Two mock exhaust pipes leave the front of a toy's engine and run back along both sides of the gear case below it. 50,000 a year, silver, handled by children.

Datum: the case's middle plane; x forward from its middle, y inward, z up from the axles.

- Case: 22 mm thick, the edges of both faces rounded by 4 mm, nose of 24 mm radius about x 52, z 0. From x 64, z 21 its top climbs straight to x 44, z 32, and levels out at z 33 from x 40. A hole of 2.4 mm enters its top at x 57, y 0, down to z 20.
- Engine: flat underside at z 33.2, from x 57 rearward, screwed down after this part is on.
- Outer side: a 2.4 mm web at x 19.4, glued on after this part, has a slot, open toward the case, that takes a 2.3 mm stub at y −13.6, z 32.4.
- Inner side: a saddle at x 33 to 37.4, glued on after this part, passes a pipe up to 4.7 mm thick, centred at y 13.6 on the line from (x 44, z 14.5) to (x 24, z 9).
- Wheel: 34 mm radius about x 52; its side wall stands at y −14.5, its tread edge rounded by 8 mm.

Both pipes are one ABS moulding, joined at the front, so there is one piece to place. The pipes are 4.4 mm thick, which passes the saddle and stays 0.4 mm off the case's inner face, or 0.3 mm at the ball that ends the inner one.

A foot between the pipes fills the height up to z 33.15, just under the engine, and a 2.3 mm peg below it enters the case at x 57. Once the engine is screwed down, the part can't lift, and it needs no glue. Nor can it sink: the foot's underside is at z 27.5, where its rear edge stands on the case. With an underside 0.7 mm higher, nothing would bear the foot from below, and the front could sink about 0.4 mm, until the inner pipe met the nose, and rattle. The tails are held too: the outer pipe ends in a stub 5.6 mm long that reaches right through the web's slot, and the inner one lies under the saddle.

From the foot the pipes swing forward over the nose and then part. The outer one keeps close to the case while it passes the tyre's side wall, and moves out only near the rounded tread. The mould's parting follows the middle of both pipes, so no slides are needed. It is sprayed silver.

The model, in build123d:

```python
"""Right exhaust."""

import math
from build123d import *

DRAFT = 1.0
PEG = 2.3
POD_TOP = 33
EXHAUST_PEG = 57
EXHAUST_D = 4.4
EXHAUST_SIDE = 13.6
EXHAUST_TAIL = 32.4
EXHAUST_RUN = [(-44, 14.5), (-24, 9)]  # the inner one's last straight


def outline(points, r=0):
    """A polygon, its corners rounded by r."""
    area = sum(a[0] * b[1] - a[1] * b[0] for a, b in zip(points, points[1:] + points[:1]))
    with BuildSketch() as sketch:
        Polygon(*(points if area > 0 else points[::-1]), align=None)
        if r:
            fillet(sketch.vertices(), r)
    return sketch.face()


def oblong(x0, x1, y0, y1, r=0):
    return outline([(x0, y0), (x1, y0), (x1, y1), (x0, y1)], r)


def discs(places, d):
    with BuildSketch() as sketch:
        Circle(d / 2)
    return [sketch.face().moved(Pos(*at[:2])) for at in places]


def lean(height, taper=DRAFT):
    """How far a drafted wall leans over that height."""
    return height * math.tan(math.radians(taper))


def drawn(face, z0, z1, edge=0, taper=DRAFT, ridge=None):
    """A sketch drawn from z0 to z1, narrowing by the draft; its far edges, or those along the ridge, are rounded."""
    with BuildPart() as feature:
        extrude(face, amount=abs(z1 - z0), dir=(0, 0, 1))
        if taper:
            draft(feature.faces().sort_by(Axis.Z)[1:-1], Plane.XY, taper)
        if edge:
            rim = feature.faces().sort_by(Axis.Z)[-1].edges()
            fillet(rim.filter_by(ridge) if ridge else rim, edge)
    solid = feature.solid()
    return (solid if z1 > z0 else solid.mirror(Plane.XY)).moved(Pos(0, 0, z0))


def pad(faces, z0, z1, edge=0, taper=DRAFT, ridge=None, mode=Mode.ADD):
    add([drawn(f, z0, z1, edge, taper, ridge) for f in (faces if isinstance(faces, list) else [faces])], mode=mode)


def pegs(places, z0, z1, d=PEG):
    pad(discs(places, d), z0, z1, edge=0.4, taper=0)


def turned(profile, at=(0, 0, 0), way=(0, 0, 1), r=0):
    """A profile of (radius, length) turned about the line from a point along a direction."""
    with BuildPart() as feature:
        with BuildSketch(Plane.XZ) as sketch:
            Polygon(*profile, align=None)
            if r:
                fillet([v for v in sketch.vertices() if v.X > 0], r)
        revolve(axis=Axis.Z)
    way = Vector(way).normalized()
    return feature.solid().moved(Plane(at, x_dir=(1, 0, 0) if abs(way.Z) > 0.99 else way.cross(Vector(0, 0, 1)), z_dir=way).location)


def rod(at, way, d, length, taper=0):
    return turned([(0, 0), (d / 2, 0), (d / 2 - lean(length, taper), length), (0, length)], at, way)


def pipe(points, d, bend):
    """A round bar along straights and bends."""
    with BuildPart() as feature:
        with BuildLine() as path:
            FilletPolyline(*points, radius=bend)
        line = path.wire()
        with BuildSketch(Plane(line @ 0, z_dir=line % 0)):
            Circle(d / 2)
        sweep(path=line)
    return feature.solid()


ENGINE_FOOT = POD_TOP + 0.2
EXHAUST_BEND, EXHAUST_FOOT, EXHAUST_STUB = 4, 27.5, 5.6  # the foot's rear edge stands on the case
EXHAUST_PATHS = [[(-54.5, -1.6, 30.6), (-67.5, -2.8, 23.2), (-64, -11, 24.6), (-43, -13, 31), (-23.8, -EXHAUST_SIDE, EXHAUST_TAIL)],
                 [(-54.5, 1.6, 30.6), (-67.5, 2.8, 23.2), (-63.5, EXHAUST_SIDE, 22), *((x, EXHAUST_SIDE, z) for x, z in EXHAUST_RUN)]]


def make_exhaust_left():
    """The left-hand part, two pipes from the engine's nose round the case: x rearward, y inward, z up from the axles. Mirrored below, it becomes the right one, with x forward."""
    with BuildPart() as part:
        add([pipe(path, EXHAUST_D, EXHAUST_BEND) for path in EXHAUST_PATHS])
        with Locations([path[-1] for path in EXHAUST_PATHS]):
            Sphere(EXHAUST_D / 2 + 0.1)
        pad(oblong(-58.4, -52, -4.4, 4.4, 1), EXHAUST_FOOT, ENGINE_FOOT - 0.05)
        pegs([(-EXHAUST_PEG, 0)], 30, 21.5)  # kept in the case by the engine's foot
        add(rod(EXHAUST_PATHS[0][-1], (1, 0, 0), PEG, EXHAUST_STUB))  # into the web's slot
    return part.part


shape = make_exhaust_left()
plane = Plane.YZ

with BuildPart() as part:
    add(shape.mirror(plane))

result = part.part
```
